In a panel timer, a screwdriver-set selector turns a small wheel that shows the unit of time. The two are too far apart to mesh, so a gear is needed between them.

Heights are from the front of the deck; distances are from the gear's own axis.

- Stud on the deck: 2.6 mm in diameter, 2.8 mm high, up to the rear of the face plate.
- Selector pinion: acetal, 18 teeth, 8.25 mm to one side, at height 0.15 to 1.6 mm.
- Unit wheel: 18 teeth, 8.25 mm to the opposite side, at 0.15 to 1.8 mm. Both have module 0.5 and a 20° pressure angle.
- The unit wheel also has a disc of 5.6 mm radius, at height 1.8 to 2.6 mm, which reaches over the gear.
- A stub of the face plate, 1.6 mm across, ends at height 1.75 mm, 3.4 mm from the axis. It may be used to keep the gear down.
- The gear moves only the lightly running wheel, a few times in the timer's life, at -10 to 55 °C.
- 200,000 a year are needed.

The centre distance settles the teeth: 0.5 x (18 + N) / 2 = 8.25 gives N = 15. The count does not change the ratio between selector and wheel, so each quarter turn still arrives as a quarter turn.

The load is only the wheel's friction, so a small PA6 moulding is enough. It runs well against an acetal pinion. Each tooth is thinned by 0.05 mm, which leaves 0.1 mm of backlash with a mating gear cut the same way, so the mesh does not bind.

A 4.4 mm hub runs 2 mm along the stud, with a 2.7 mm bore. It starts 0.15 mm below the teeth, so only this small ring rubs on the deck.

The teeth end at height 1.6 mm. That is 0.2 mm under the unit wheel's disc, and 0.15 mm under the stub that keeps the gear down. The hub rises beside both to 2 mm and is gated on its end, where a gate mark has 0.8 mm of free space.

The part in build123d (millimetres):

```python
"""Idler. z points to the front, and the front of the deck is at z = 2.2."""

from math import acos, cos, degrees, pi, radians, tan
from build123d import *

FINE_PLAY = 0.1  # between bore and stud, on the diameter
DECK_TOP = 2.2
MODULE, PRESSURE_ANGLE, BACKLASH = 0.5, 20, 0.1
IDLER_TEETH = 15
GEAR_Z = 2.35
GEAR_TOP = 3.8
IDLER_TOP = 4.2
AXLE_D = 2.6
AXLE_COLLAR_D = 4.4


def polar(radius, angle):
    return Vector(radius, 0).rotate(Axis.Z, angle)


def level(z):
    return Plane.XY.offset(z)


def gear(teeth, angle=0):
    """Involute spur gear with a tooth at that angle."""
    pitch = MODULE * teeth / 2
    base, root, tip = pitch * cos(radians(PRESSURE_ANGLE)), pitch - 1.25 * MODULE, pitch + MODULE
    involute = lambda r: tan(acos(base / r)) - acos(base / r)
    half = lambda r: degrees((pi * MODULE - BACKLASH) / (4 * pitch) + involute(pitch) - involute(r))
    left, right = ([polar(r, side * half(r)) for r in (max(base, root), pitch, tip)] for side in (1, -1))
    with BuildSketch() as tooth:
        with BuildLine():
            ThreePointArc(*right)
            Line(right[-1], left[-1])
            ThreePointArc(*left[::-1])
            Polyline(left[0], left[0] * 0.8, right[0] * 0.8, right[0])
        make_face()
    with BuildSketch() as outline:
        Circle(root)
        with PolarLocations(0, teeth, angle):
            add(tooth.sketch)
    return outline.sketch


with BuildPart() as idler:
    with BuildSketch(level(GEAR_Z)):
        add(gear(IDLER_TEETH))
    extrude(amount=GEAR_TOP - GEAR_Z)
    with BuildSketch(level(DECK_TOP)):
        Circle(AXLE_COLLAR_D / 2)
    extrude(amount=IDLER_TOP - DECK_TOP)
    Hole((AXLE_D + FINE_PLAY) / 2)

result = idler.part
```
